Five air-driven fingers lift at their roots when a therapy glove works. A strap across the palm holds them down, and its free end has to grip the loop-faced skirt at the edge of the hand. This part is that grip.

- The strap is 22 mm wide and 1.5 mm thick; its end has corners of 8 mm radius.
- Pull along the strap: 15 N, from five roots at 3 N each, taken by this end alone.
- It is sewn flat to the strap, and must not stick out past the strap's edge anywhere.
- The user fastens it with the other hand, often several times a day.
- Yearly need: 30,000.

A grip on loop cloth that can be opened daily calls for hook tape, 1 mm thick and die cut.

The strap limits the width. At 19 mm, 1.5 mm of strap shows on each side and covers the edge of the hooks. The length of 32 mm gives 5.9 cm², so 15 N is 2.6 N/cm² in shear. Such tape holds about 7, which leaves room for a landing that covers only half of it.

Sewn 4 mm short of the end, the tape has corners of 5 mm radius, which leave at least 1.5 mm of strap beside the strap's own 8 mm corners; square ones would leave 0.4 mm. Those 4 mm also leave a tab of plain cloth to pull.

CAD program (OpenSCAD, mm):

```openscad
// Palm hook. Hook tape on the strap's free end; it grips the skirt.

$fn = 96;

HOOK_T = 1;
PALM_HOOK = [19, 32, 5];  // width, length, corner radius

module oblong(width, length, radius) {
    offset(r = radius)
        square([width - 2 * radius, length - 2 * radius], center = true);
}

linear_extrude(height = HOOK_T)
    oblong(PALM_HOOK[0], PALM_HOOK[1], PALM_HOOK[2]);
```
